The controller may report a switch position only when the contacts have really finished their stroke. A cam on the end of each drive shaft has to tell it so through a microswitch.

The shaft end is 12 mm across, reaches 54 mm from the mechanism's middle and has a 3 mm cross hole at 49.7 mm for a spring pin 20 mm long. The switch's roller, 4.8 mm across and 3 mm wide, is centred at the same 49.7 mm. A side plate's face lies at 42.5 mm. Beside one of the shafts a screw head 10.5 mm across stands 3.3 mm out of it, its middle 22 mm from the shaft's axis, and the cam has to pass over that.

The shaft turns 48° between shut and open, and may swing 7° past either end before it settles. The roller stands on the middle line of this stroke; with the shaft half way, its cross hole lies square to that line. Its near side must be held 20 mm from the shaft's axis at both ends, and the switch lets go when the roller comes about 0.4 mm nearer. We want a signal only within some 4° of each end.

Forces are a few newtons. Quantity: 600 a year.

One switch has to see both ends of the stroke and nothing between them, so the cam has two lands with a hollow in the middle.

The lands lie at 20 mm radius. At the end of a stroke the roller stands 24° from the cam's middle. Each land starts at about 23° and ends at 34°, which covers the 7° of overswing with 3° to spare. Between them the hollow, cut at 40 mm radius, is 2.4 mm deep, far more than the 0.4 mm at which the switch lets go.

The cam is only a sector of 68° on a hub 20 mm across. The hub matches the length of the spring pin. At 6 mm thick the cam leaves 1.5 mm of steel on each side of the pin's hole, is wider than the roller, and stays 4.2 mm clear of the side plate and 0.9 mm clear of the screw head on it.

A flat shape with light loads suits laser-cut mild steel, with no tool to pay for at 600 a year. The bore is reamed and the hub cross drilled in a jig, because the angle between pin and lands sets the signal.

CAD program (OpenSCAD, mm):

```openscad
// Position cam. The origin lies on the shaft's axis, 49.7 from the mechanism's middle, and z runs along the shaft.
// Hangs toward -y, where the roller stands, when the shaft is half way; its pin lies along x.

$fn = 192;

BOTH = [1, -1];
ROTOR_SWING = 48;
OVERSWING = 7;  // degrees that the shaft may swing past either end
DRIVE_END = 12;
HOME_CAM_R = 20;
HOME_CAM_T = 6;
HOME_CAM_HUB = 20;
HOME_CAM_SPAN = ROTOR_SWING + 2 * OVERSWING + 6;
HOME_PIN_D = 3;
HOME_DIP = 2.4;
HOME_DIP_R = 40;

function polar(radius, angle) = radius * [cos(angle), sin(angle)];

module profile() {
    difference() {
        union() {
            intersection() {
                circle(HOME_CAM_R);
                polygon([[0, 0], for (s = BOTH) polar(2 * HOME_CAM_R, -90 - s * HOME_CAM_SPAN / 2)]);
            }
            circle(d = HOME_CAM_HUB);
        }
        translate([0, HOME_DIP - HOME_CAM_R - HOME_DIP_R])
            circle(HOME_DIP_R);
        circle(d = DRIVE_END);
    }
}

module cam() {
    difference() {
        linear_extrude(HOME_CAM_T, center = true)
            profile();
        rotate([0, 90, 0])
            cylinder(d = HOME_PIN_D, h = 2 * HOME_CAM_R, center = true);
    }
}

cam();
```
